**Upper pivot of a spring balancer.** The balancer hangs beside an industrial arm, on a pin that stands out from a steel lever.

Measured outward from the lever's outer face:
- Lever: S355 plate, 25 thick, with a Ø50 through bore. The pin never has to come off it.
- Bearing: self-aligning, 50 × 90 × 28, from 110 to 138.
- Balancer's eye round the bearing: 40 thick, from 104 to 144, with a Ø78 opening on the lever's side. If it slides toward the lever, it must be caught before it leaves the bearing.
- The balancer is taken off outward, for service.

Pull: 2.8 kN across the pin, in every cycle. Swing is slow. Oil mist and wash-down. 300 a year.

The joint to the lever is permanent, so the pin is welded in, and S355 is chosen to match the plate and weld readily to it. It is turned from bar.

A Ø49.94 shank enters the plate by 19 and stops 6 short of its back, so a weld there can lie below the face. A shoulder squares the pin against the lever.

The eye's opening is Ø78, so the body is Ø83 and ends at 101, 3 mm from the eye: it catches the eye but does not rub. Keeping that diameter over the whole length saves turning. Bending at the lever is 2.8 × 124 = 347 N m, or 28 MPa in the shank.

A Ø58 step backs the inner ring without touching the eye. The seat is ground to Ø50.02, and an M10 thread in the end holds a washer over the bearing.

The model, in build123d:

```python
"""Lever pin. z runs outward from the middle of the robot's arm; the lever's outer face is at z = 222."""

from math import hypot, radians, tan
from typing import NamedTuple
from build123d import *

BALANCER_Y = 346
STOCK = 3  # on machined faces of castings
LEAD = 1  # lead-in chamfer
PLAY = 0.06  # off a spigot's diameter
FIT = 0.02
PITCH = {4: 0.7, 5: 0.8, 6: 1, 8: 1.25, 10: 1.5, 12: 1.75, 16: 2, 20: 2.5, 24: 3}
CLEAR = {4: 4.5, 5: 5.5, 6: 6.6, 8: 9, 10: 11, 12: 13.5, 16: 17.5}
CONE = {5: 11.2, 6: 13.44}  # ISO 10642 heads
SEAT_CORNER = 25
BEARINGS = {  # bore, outside, width, grams, name
    "Crank bearing": (120, 180, 28, 2100, "ball bearing 6024-2RS"),
    "Rod bearing": (50, 80, 40, 760, "sealed double-row cylindrical roller bearing NNF 5010"),
    "Pivot bearing": (50, 90, 28, 700, "sealed spherical roller bearing BS2-2210-2RS"),
    "Elbow bearing": (50, 90, 32, 900, "tapered roller bearing 33210"),
    "Front bearing": (130, 180, 32, 2400, "tapered roller bearing 32926"),
    "Rear bearing": (120, 165, 29, 1800, "tapered roller bearing 32924"),
    "Idler bearing": (30, 55, 13, 120, "ball bearing 6006"),
    "Tilt bearing": (70, 100, 16, 350, "ball bearing 61914-2RS"),
}
Z = Vector(0, 0, 1)


def on(point, way, x_dir=None):
    """The place whose origin is point and whose Z is way."""
    return Plane(point, x_dir=x_dir, z_dir=way).location


class Cut(NamedTuple):
    """A set of like features. kind: face, square (a face of that side), bore, drill, sink (flat-bottomed), cone (countersunk, for a screw of that size), ream or tap. way points out of the metal;
    a face takes depth off above its points, all others go depth below them; cored is the diameter that is open already."""

    kind: str
    way: Vector
    points: list
    d: float
    depth: float = STOCK + 1
    cored: float = 0

    def places(self, lift=0):
        return [on(Vector(point) + self.way * lift, self.way) for point in self.points]

    def threads(self):
        return [{"male": False, "d": self.d, "pitch": PITCH[self.d], "from": Vector(p), "to": Vector(p) - self.way * self.depth} for p in self.points]


def outline(corners, eyes=(), blend=0):
    """A sketch through corners (u, v) or (u, v, radius), with round eyes (u, v, radius) blended into it."""
    if sum(a[0] * b[1] - a[1] * b[0] for a, b in zip(corners, [*corners[1:], corners[0]])) < 0:
        corners = corners[::-1]
    with BuildSketch() as sketch:
        with BuildLine():
            Polyline([c[:2] for c in corners], close=True)
        make_face()
        for u, v, radius in (c for c in corners if len(c) == 3):
            fillet(sketch.vertices().sort_by_distance((u, v, 0))[0], radius)
        for u, v, radius in eyes:
            with Locations((u, v)):
                Circle(radius)
        if blend:
            straight_ends = [end for edge in sketch.edges().filter_by(GeomType.LINE) for end in edge.vertices()]
            fillet([p for p in straight_ends if any(abs(hypot(p.X - u, p.Y - v) - r) < 1e-4 for u, v, r in eyes)], blend)
    return sketch.sketch


def oblong(u0, u1, v0, v1, radius):
    return outline([(u0, v0, radius), (u1, v0, radius), (u1, v1, radius), (u0, v1, radius)])


def prism(sketch, plane, start, end):
    with BuildPart() as part:
        extrude(plane.offset(start) * sketch, end - start, dir=plane.z_dir)
    return part.part


def section(profile):
    """The half section through (radius, z) or (radius, z, chamfer)."""
    with BuildSketch() as sketch:
        with BuildLine():
            Polyline([c[:2] for c in profile], close=True)
        make_face()
        for r, z, size in (c for c in profile if len(c) == 3):
            chamfer(sketch.vertices().sort_by_distance((r, z, 0))[0], size)
    return Plane.XZ * sketch.sketch


def turned(profile, place=Location()):
    with BuildPart() as part:
        revolve(section(profile), Axis.Z)
    return place * part.part


def machine(cuts):
    """Takes the features out of the part that is being built."""
    tools = []
    for cut in cuts.values():
        r, deep = cut.d / 2, -cut.depth
        if cut.kind == "face":
            wall = [(r, 0), (r, cut.depth)]
        elif cut.kind == "cone":
            head, shank = CONE[cut.d] / 2, CLEAR[cut.d] / 2
            wall = [(head, 0), (shank, shank - head), (shank, deep)]
        elif cut.kind == "bore":
            wall = [(r + LEAD, 0), (r, -LEAD), (r, deep)]
        elif cut.kind == "tap":
            core = r - PITCH[cut.d] / 2
            wall = [(r, 0), (r, deep), (core, deep), (core, deep - 3 * PITCH[cut.d])]
        else:
            wall = [(r, 0), (r, deep)]
        point = r / tan(radians(59)) if cut.kind == "drill" and (cut.d > 26 or cut.d < 12 and cut.depth > 100) else 0
        tool = prism(oblong(-r, r, -r, r, SEAT_CORNER), Plane.XY, 0, cut.depth) if cut.kind == "square" else turned([(0, 0), *wall, (0, wall[-1][1] - point)])
        tools += [place * tool for place in cut.places()]
    add(tools, mode=Mode.SUBTRACT)


PIN_D = 50
PIN_R = (PIN_D + FIT) / 2
LEVER_FACE, LEVER_THICK = 197, 25
LEVER_TOP = LEVER_FACE + LEVER_THICK
PIVOT_HALF = BEARINGS["Pivot bearing"][2] / 2
PIN_CUTS = {"outer screw": Cut("tap", Z, [(0, 0, BALANCER_Y + PIVOT_HALF)], 10, 24)}
shank = PIN_D - PLAY
start = LEVER_FACE + 6
shoulder = LEVER_TOP

seat, end = BALANCER_Y - PIVOT_HALF, BALANCER_Y + PIVOT_HALF
with BuildPart() as part:
    revolve(section([(0, start), (shank / 2, start, LEAD), (shank / 2, shoulder), (41.5, shoulder, LEAD), (41.5, seat - 9, 0.5), (29, seat - 9), (29, seat, 0.5), (PIN_R, seat), (PIN_R, end, LEAD), (0, end)]), Axis.Z)
    machine(PIN_CUTS)

result = part.part
```
